Two batteries stand one behind the other in the nose of a bomb-disposal robot. A pair of these rails carries them and keeps them from shifting lengthways. Datum: the hull floor, and the rear face of the rear battery, with x forward.

- Each battery is 168 mm long, 260 wide and 208 high, and weighs 23.5 kg. They stand at x = 0 to 168 and 169 to 337.
- The rear battery is lowered in at the front place and slid back.
- Cables about 6.5 mm thick run along the floor under the batteries, within 92 mm of the centreline. The hull's side walls are 135 mm from it.
- On a 40° slope the batteries push lengthways with 296 N, shared by two rails.
- Free length: x = −30 to 355.
- The floor is 4.76 mm aluminium 5052 sheet.
- 80 a year.

The rail has to do three jobs: lift the batteries over the cables, let them slide, and stop them at both ends. One flat profile does all three, laser-cut from 12.7 mm 5052 plate and welded upright to the floor of the same alloy. It needs no bending or machining.

The sliding edge is 7 mm above the floor, which clears the 6.5 mm cables. A horn rises at each end. The horns are 338 mm apart for 336 mm of batteries, so there is 2 mm of play in all.

Each horn stands 22 mm above the sliding edge. Its inner face is upright for 12 mm and then leans back 4 mm, which guides a battery down into place.

On the slope one horn takes 148 N. At 12 mm height on a root 12 mm long and 12.7 wide, that is about 6 MPa. The plate's thickness is there for a broad sliding edge and a rail that stands by itself for welding.

The model, in CadQuery:

```python
"""Battery rail. The batteries slide on a pair, and stand between their horns.
Drawn in the robot's coordinates: the brief's datum, the floor's top and the rear battery's rear face, lies at z = 89.76 and x = 43."""

import cadquery as cq

T5 = 4.76
T13 = 12.7
FLOOR_Z = 85
FLOOR_TOP = FLOOR_Z + T5
BATTERY = (168, 260, 208)
BATTERY_X = (127, 296)
BATTERY_Z = FLOOR_TOP + 7

rear, front = BATTERY_X[0] - BATTERY[0] / 2 - 0.5, BATTERY_X[1] + BATTERY[0] / 2 + 0.5
horn = [(12, FLOOR_TOP), (12, BATTERY_Z + 22), (4, BATTERY_Z + 22), (0, BATTERY_Z + 12), (0, BATTERY_Z)]
rail = (
    cq.Workplane("XZ")
    .polyline([(front + x, z) for x, z in horn] + [(rear - x, z) for x, z in horn[::-1]])
    .close()
    .extrude(-T13)
)

result = rail
```
